Toothed pulleys in a robot hand's knuckle drives need something on each side to keep the belt from wandering off.

- The pulley is brass, 18.7 mm across its tooth tips, with a rim 4.5 mm wide. The belt is 4 mm wide.
- Each side of the rim has a round spigot, 15.0 mm in diameter and 0.3 mm high. A thin lip on it can be rolled outward to 15.6 mm.
- On one side the pulley turns in a fixed recess, 20.4 mm across near its floor, which is 0.6 mm from the rim.
- The side force is only that of a belt running slightly askew.
- The place is dry, with some belt dust.
- Each pulley takes two, which makes 400 a year.

This can be a flat washer, since the pulley's rolled lip already holds it. The outside is 20 mm. That stands 0.65 mm above the tooth tips, enough to catch the belt's edge, and still leaves 0.2 mm to the wall of the recess.

The hole is 15.15 mm. It drops over the spigot with 0.075 mm all round, and the rolled lip then covers its edge by 0.225 mm. At 0.3 mm thick the washer is level with the top of the spigot, so the lip folds straight down onto it.

I choose 304 stainless sheet. It is stiff enough at this thickness, and the belt's edge won't wear it as it would aluminium. Laser cutting makes both circles in one go without a punch. It leaves a burr on one face, which would fray the belt's edge, so both circles are deburred after cutting. Both faces are then the same, so it can't be fitted the wrong way round.

The part in CadQuery (millimetres):

```python
"""Output flange."""

import cadquery as cq

GUIDE_T = 0.3
OUTPUT_FLANGE_D = (15, 20)


def make_belt_flange(spigot, outside):
    """One is staked to each side of a driving pulley, and keeps the belt on track."""
    return make_ring(spigot + 0.15, outside, 0, GUIDE_T)


def make_ring(inside, outside, z0, z1):
    return (
        cq.Workplane("XY")
        .workplane(offset=z0)
        .circle(outside / 2)
        .circle(inside / 2)
        .extrude(z1 - z0)
    )


result = make_belt_flange(*OUTPUT_FLANGE_D)
```
